Two matched ball bearings sit in a housing bore of 28.01 mm, 17 mm deep, and this piece clamps their outer rings against the bore's shoulder. The pair is nominally 16 mm wide but may be 0.5 mm narrower. The outer rings' faces begin at about 23.5 mm diameter, and the seals inside them are recessed 0.3 mm; the inner rings turn, and so does a 16.5 mm collar that comes out through the middle. The housing has four M3 threads on a 35 mm circle round the bore. Screw thrust of up to 1.5 kN can push outward on the clamp. Some dust is about. We need 1,500 a year.

The clamp must close on the bearings and never on the housing. The nominal pair lies 1 mm below the housing's face, so a 1.9 mm spigot keeps the flange 0.9 mm off it. With the narrowest pair 0.4 mm still remains, and the rings are still clamped.

The spigot is 27.9 mm outside and 23 mm inside, so it presses on the outer ring alone: its innermost 0.26 mm stands over the recessed seal and does not touch it. Above it the bore narrows to 18 mm, leaving 0.75 mm round the collar as a gap seal against dust.

The part is turned from C45 bar, with spigot, flange and bores in one chucking so that it presses squarely. The flange is 41 mm across and 4 mm thick. Four M3 screws share the 1.5 kN at 375 N each. Blackening is enough indoors.

The part in FreeCAD (millimetres):

```python
"""Bearing retainer. Its spigot, which ends at z = 0, clamps the outer rings; its bore is a gap seal round the collar."""

import math
import FreeCAD as App
import Part
from FreeCAD import Vector

EDGE = 0.4  # broken edges of the flange
CLEARANCE = {3: 3.4, 4: 4.5, 5: 5.5}
SHOULDER_HOLE_D = 23
RETAINER_D = 41
RETAINER_T = 4
RETAINER_BORE = 18
RETAINER_CIRCLE = 35
SPIGOT_D, SPIGOT_L = 27.9, 1.9  # the flange stays 0.9 off the housing, so the narrowest matched pair to ISO 492 is still clamped
RETAINER_HOLES = [(RETAINER_CIRCLE / 2 * math.cos(math.radians(a)), RETAINER_CIRCLE / 2 * math.sin(math.radians(a))) for a in range(45, 360, 90)]


def turned(profile):
    """A body of revolution from (radius, position along the axis)."""
    points = [Vector(x, 0, z) for x, z in profile]
    face = Part.Face(Part.makePolygon(points + points[:1]))
    return face.revolve(Vector(0, 0, 0), Vector(0, 0, 1), 360)


top, r = SPIGOT_L + RETAINER_T, RETAINER_D / 2
retainer = turned([
    (SHOULDER_HOLE_D / 2, 0), (SPIGOT_D / 2 - 0.3, 0), (SPIGOT_D / 2, 0.3), (SPIGOT_D / 2, SPIGOT_L), (r - EDGE, SPIGOT_L), (r, SPIGOT_L + EDGE),
    (r, top - EDGE), (r - EDGE, top), (RETAINER_BORE / 2, top), (RETAINER_BORE / 2, SPIGOT_L), (SHOULDER_HOLE_D / 2, SPIGOT_L),
])
for x, y in RETAINER_HOLES:
    retainer = retainer.cut(Part.makeCylinder(CLEARANCE[3] / 2, RETAINER_T, Vector(x, y, SPIGOT_L)))

result = retainer
Part.show(result)
```
